A 30 cc glue syringe, 25 mm across, hangs from the tool bar of a dispensing robot. This part joins the syringe's clamp ring and tip locator to the bar. Datum: x from the middle, h from the bar's row of holes in the normal position; mm.
- Bar: 52.5 wide, 10 high; M4 threads at x0, ±7.5, ±15, ±22.
- Clamp ring, on the front: 40 wide, 12 high; M3 threads x±16, h-13, facing back.
- Tip locator, on the front: 18 wide, 9 high; M3 threads x±4.5, h-92.5, facing back.
- The raised needle is 79.5 above the table and the stroke is 100. The user must be able to hang the syringe high enough that a full stroke can't hit the table.
- Loads: the syringe's weight, and hands changing it.
- 300 a year; adhesives and wiping.

The needle must be able to rise by at least 20.5 mm, so the plate has several pairs of M4 holes at x±15. The normal pair is at h0. Pairs at h-25 and h-37 lift the syringe by those amounts, which leaves the needle 4.5 or 16.5 mm above the table at full stroke. A pair at h13 lowers it.

The ring covers h-19 to h-7. The nearest counterbores end 3 mm above it and 2 mm below, so the holder can be moved without taking the ring off.

The plate is 8 mm thick, milled from 6061-T6 and anodised. That depth lets the M4 heads sink in from the front and the M3 heads from the back, with 3.6 mm or more left under each.

At the top it is 42 mm wide for the ring's screws. Toward the tip it narrows to 18 mm, the width of the locator, to keep clear of tall parts on the work.

CAD program (CadQuery, mm):

```python
"""Holder plate. z points up, and the brief's h0 is at z = 367; the plate's back lies on the bar at y = -98, and its front faces -y."""

import cadquery as cq

SIDES = (-1, 1)
CLEAR = {3: 3.4, 4: 4.5, 5: 5.5, 6: 6.6}
COUNTERBORE = {3: 6.5, 4: 8, 5: 10}
SINK = {3: 3.4, 4: 4.4, 5: 5.5}
BAR_FRONT = -98
HOLDER_W, HOLDER_T, HOLDER_TOP, HOLDER_WAIST, HOLDER_TIP_W, HOLDER_BOTTOM = 42, 8, 387, 325, 18, 270
HOLDER_HOLE_X, HOLDER_HOLES_Z = 15, (380, 367, 342, 330)  # hung by the second pair, the needle reaches the bare table after 79.5 of the stroke; by the lower pairs it stays clear
HOLDER_FRONT = BAR_FRONT - HOLDER_T
RING_Z = 354
RING_SCREW_X = 16
LOCATOR_H, LOCATOR_SCREW_X = 9, 4.5
LOCATOR_Z = HOLDER_BOTTOM + LOCATOR_H / 2

right = [
    (HOLDER_TIP_W / 2, HOLDER_BOTTOM),
    (HOLDER_TIP_W / 2, HOLDER_BOTTOM + LOCATOR_H + 2),
    (HOLDER_W / 2, HOLDER_WAIST),
    (HOLDER_W / 2, HOLDER_TOP),
]
plate = (
    cq.Workplane("XZ", origin=(0, BAR_FRONT, 0))
    .polyline(right + [(-x, z) for x, z in right[::-1]])
    .close()
    .extrude(HOLDER_T)
)
plate = plate.edges("|Y").filter(lambda e: HOLDER_BOTTOM + 1 < e.Center().z < HOLDER_TOP - 1).fillet(10)
plate = plate.edges("|Y and >Z").fillet(4)
plate = plate.edges("|Y and <Z").fillet(1)

# M4 screws, counterbored from the front
plate = (
    plate.copyWorkplane(cq.Workplane("XZ", origin=(0, HOLDER_FRONT, 0)))
    .pushPoints([(s * HOLDER_HOLE_X, z) for z in HOLDER_HOLES_Z for s in SIDES])
    .cboreHole(CLEAR[4], COUNTERBORE[4], SINK[4])
)

# M3 screws of the ring and the locator, counterbored from the back
plate = (
    plate.copyWorkplane(cq.Workplane("ZX", origin=(0, BAR_FRONT, 0)))
    .pushPoints([(z, s * x) for x, z in ((RING_SCREW_X, RING_Z), (LOCATOR_SCREW_X, LOCATOR_Z)) for s in SIDES])
    .cboreHole(CLEAR[3], COUNTERBORE[3], SINK[3])
)

result = plate
```
